Two blue warning lights on the nose of a driverless truck must glow evenly along their length and be seen from the front and from the side. Each light fills a slot 176 x 21 mm, with 4 mm corners, in a thin blue lens, and must stand a few millimetres proud of it. Seen from the front, the slot leans 27 degrees, its top outward, and its middle lies 86 mm from the truck's centre line. Seen from above, the lens is crowned to a radius of about 2.1 m, foremost on that line. Seen from the side, the lens has a knee 7 mm below the slot's middle, rounded to about 90 mm; from there it leans back 5 degrees downward and 32 degrees upward. A circuit board 160 x 20 mm with a row of LEDs lights the piece from behind. It has two 3.2 mm holes 150 mm apart, and its LEDs need 5 mm of room over the middle 135 mm. Forty are needed a year, for dry indoor use.

The piece has to carry light from a flat board to a kneed front, so it is a solid guide lit through its back edge. I cut it by laser from 20 mm opal acrylic: the opal spreads the row of LEDs into one band, and the profile follows the knee without a mould.

The bar is 168 long, which leaves 4 at each end of the slot for its round corners. Its 20 thickness leaves 1 in the width. That doesn't cover all cast sheet, whose usual tolerance of 0.4 plus 10% lets a 20 sheet measure 17.6 to 22.4, so the sheet must be measured before cutting, and only one of 19 to 20.8 will do. The outer edge stands about 5 proud of the lens, so light also leaves sideways, and its end corners are rounded by 2.

The back is straight, 28 behind the ends of the outer edge, so the board lies flat. A recess 138 long and 5 deep clears the LEDs. Beyond it, two M3 threads, 10 deep and 150 apart, hold the board directly.

The part in CadQuery (millimetres):

```python
"""Light bar, drawn lying on its side.

x runs toward the truck's rear, y up along the slot from its middle, and z through the thickness; the outer edge lies near x = -800.
"""

import math
import cadquery as cq

CROWN_X = 1300  # the front is crowned about an upright axis here
FOOT = (-728, -60)
KNEE = (-797, 745)
BROW_TOP = (-490, 1232)
KNEE_R = 90
NOSE_INSET = 5  # the nose lies this far behind the surface that front_x gives without an inset
LENS_T = 3
TAPE_T = 1
LENS_INSET = NOSE_INSET - TAPE_T
GUIDE_T = 20
GUIDE_PROUD = 3
BAR_Y, BAR_Z, BAR_L, BAR_LEAN, BAR_DEPTH = 86, 752, 168, 27, 28
LED_HOLES = 150
LED_ROOM = 5
METRIC = {3: (3.4, 0.5, 5.5, 5.5, 2.4), 4: (4.5, 0.7, 7, 7, 3.2), 5: (5.5, 0.8, 8.5, 8, 4.7), 6: (6.6, 1, 10, 10, 5.2), 8: (9, 1.25, 13, 13, 6.8),
          10: (11, 1.5, 16, 16, 8.4), 12: (13.5, 1.75, 18, 18, 10.8), 16: (17.5, 2, 24, 24, 14.8), 20: (22, 2.5, 30, 30, 18)}
TAP_DEPTH = {3: 10, 5: 12, 6: 17}  # blind holes, full thread
SIDES = (-1, 1)
UP = (0, 0, 1)


def outline(points, thickness):
    """A plate through (x, y) corners; a third number rounds that corner."""
    plate = cq.Workplane("XY").polyline([p[:2] for p in points]).close().extrude(thickness)
    for p in points:
        if len(p) > 2:
            corner = cq.selectors.NearestToPointSelector((*p[:2], thickness / 2))
            plate = plate.edges("|Z").edges(corner).fillet(p[2])
    return plate


def tapped(part, d, places):
    """Blind tapped holes in the part's workplane: the thread, and the core hole three pitches deeper."""
    pitch = METRIC[d][1]
    part = part.pushPoints(places).hole(d, TAP_DEPTH[d])
    return part.pushPoints(places).hole(d - pitch, TAP_DEPTH[d] + 3 * pitch)


def front_x(y, z, inset=0):
    """Where the front lies at y and z, away from its rounded knee."""
    end = BROW_TOP if z > KNEE[1] else FOOT
    slope = (end[0] - KNEE[0]) / (end[1] - KNEE[1])
    radius = CROWN_X - KNEE[0] - slope * (z - KNEE[1]) - inset * math.hypot(1, slope)
    return CROWN_X - math.sqrt(radius**2 - y**2)


def bar_face(along):
    """x and length of a point on a light bar's outer edge."""
    lean = math.radians(BAR_LEAN)
    return front_x(BAR_Y + along * math.sin(lean), BAR_Z + along * math.cos(lean), LENS_INSET - LENS_T - GUIDE_PROUD - 2), along


BAR_ENDS = [cq.Vector(*bar_face(s * BAR_L / 2)) + cq.Vector(BAR_DEPTH, 0, 0) for s in SIDES]
BAR_WAY = BAR_ENDS[1] - BAR_ENDS[0]
BAR_SEAT = cq.Plane(
    origin=(BAR_ENDS[0] + BAR_ENDS[1]) * 0.5 + cq.Vector(0, 0, GUIDE_T / 2),
    xDir=BAR_WAY,
    normal=BAR_WAY.cross(cq.Vector(*UP)),
)


def led_seat(guide, seat):
    """Room for the LEDs and two tapped holes for the board, in the back of the light guide"""
    guide = (
        guide.copyWorkplane(cq.Workplane(seat))
        .rect(LED_HOLES - 12, 2 * GUIDE_T)
        .cutBlind(-LED_ROOM)
    )
    return tapped(guide, 3, [(s * LED_HOLES / 2, 0) for s in SIDES])


knee = (KNEE[1] - BAR_Z) / math.cos(math.radians(BAR_LEAN))
bar = outline(
    [(*bar_face(-BAR_L / 2), 2), (*bar_face(knee), KNEE_R), (*bar_face(BAR_L / 2), 2), *[(p.x, p.y) for p in BAR_ENDS[::-1]]],
    GUIDE_T,
)
bar = led_seat(bar, BAR_SEAT)

result = bar
```
